- Cools a 7 W processor in a drone's closed computer housing and carries the fan.
- Datum: the board's top face below the fan's centre; y toward the tail.
- Processor: 28 x 30 mm, 3 mm high, centred at y = -2.5; a soft thermal pad, 0.5 mm thick when free, lies on it.
- Board screws, 1.9 mm, at (±17.8, 0).
- Fan: 25 mm square, on top, blowing down 0.3 l/s; M2 screws at (-10, -10) and (10, 10). Its underside may be 7.9 mm above the board at most.
- Air leaves to both sides.
- Another board lies 6 mm up, from y = -12.3 forward.
- Housing walls at x = ±21.
- Rise over the incoming air: 40 K at most.
- 300 a year.

There are only 7.9 mm under the fan and the processor takes 3, so every tenth counts. The underside stands 3.35 mm above the board and squeezes the pad to 0.35 mm. Above it are a 0.95 mm base and 3.5 mm fins, 7.8 mm in all.

Fifteen slots, 1 mm wide at 1.5 mm pitch, run crosswise, so air from the fan leaves at both sides. Their walls and floors add up to about 3,400 mm². I expect 0.22 W/K at this flow, which makes 32 K at 7 W; it has to be measured. Two slots at each fan screw stop short and leave a post for it.

The processor reaches forward under the other board. A thin tongue follows it there, 4.3 mm high at most. Two eared feet stand on the board beside the processor and take the screws, so the pad's squeeze is set by metal. Aluminium 6061 conducts well and mills cleanly from flat bar, with no tool to buy.

The part in CadQuery (millimetres):

```python
"""Heat spreader. Covers the processor and stands on two eared feet; the fan blows down through its fins and out at both sides"""

import math
import cadquery as cq

CLEAR_D = 2.2
PROCESSOR = (28, 30, 3)
PROCESSOR_GAP = 0.35
SPREADER_Y, SPREADER_SIZE, SPREADER_CHANNEL, SPREADER_EAR_T, SPREADER_BODY = 5.5, (41, 23.8, 7.8), 28.6, 2.5, 30.6
SPREADER_EAR, SPREADER_TONGUE = (4, 2.2, 1), 5.6  # half width, radii at its root and tip; how far the base reaches forward under the other board
FIN_SLOT, FIN_PITCH, FIN_DEPTH, FIN_SLOTS = 1, 1.5, 3.5, 15
FAN_SCREWS = [(-10, -10), (10, 10)]
FAN_POST = 4
SPREADER_SCREWS = [(-17.8, SPREADER_Y), (17.8, SPREADER_Y)]


def block(x0, x1, y0, y1, z0, z1):
    center = ((x0 + x1) / 2, (y0 + y1) / 2, (z0 + z1) / 2)
    return cq.Workplane("XY", origin=center).box(abs(x1 - x0), abs(y1 - y0), abs(z1 - z0))


def fin_slots():
    """y of each slot in the spreader, and the x of its two ends: those in line with a fan screw stop at its post."""
    slots, out = [], SPREADER_BODY / 2 + 2
    for y in (FIN_PITCH * (k - (FIN_SLOTS - 1) / 2) for k in range(FIN_SLOTS)):
        stops = [math.copysign(abs(u) - (FAN_POST + FIN_SLOT) / 2, u) for u, v in FAN_SCREWS if abs(v - y) < FAN_POST / 2]
        slots.append((y, -math.copysign(out, stops[0]), stops[0]) if stops else (y, -out, out))
    return slots


width, length, height = SPREADER_SIZE
body, ear, root, tip = SPREADER_BODY / 2, *SPREADER_EAR
underside = PROCESSOR[2] + PROCESSOR_GAP

spreader = (
    block(-width / 2, width / 2, -ear, ear, 0, SPREADER_EAR_T)
    .edges("|Z")
    .fillet(tip)
    .union(block(-body, body, -length / 2, length / 2, 0, SPREADER_EAR_T))
    .edges("|Z")
    .filter(lambda e: abs(e.Center().x) < body + 0.1 and abs(e.Center().y) < ear + 0.1)
    .fillet(root)
    .union(block(-body, body, -length / 2, length / 2, 0, height))
    .union(block(-body, body, -length / 2 - SPREADER_TONGUE, 0, underside, height - FIN_DEPTH))
    .cut(block(-SPREADER_CHANNEL / 2, SPREADER_CHANNEL / 2, -length, length, 0, underside))
)
for side in (-1, 1):
    spreader = spreader.cut(block(-width, width, side * (ear + root), side * length, 0, underside))

slots = cq.Workplane("XY", origin=(0, 0, height))
for y, x0, x1 in fin_slots():
    slots = slots.pushPoints([((x0 + x1) / 2, y)]).slot2D(abs(x1 - x0) + FIN_SLOT, FIN_SLOT)
spreader = spreader.cut(slots.extrude(-FIN_DEPTH))

fan_holes = cq.Workplane("XY").pushPoints(FAN_SCREWS).circle(2 / 2).extrude(height)
ear_holes = (
    cq.Workplane("XY")
    .pushPoints([(x, y - SPREADER_Y) for x, y in SPREADER_SCREWS])
    .circle(CLEAR_D / 2)
    .extrude(height)
)

result = spreader.cut(fan_holes).cut(ear_holes)
```
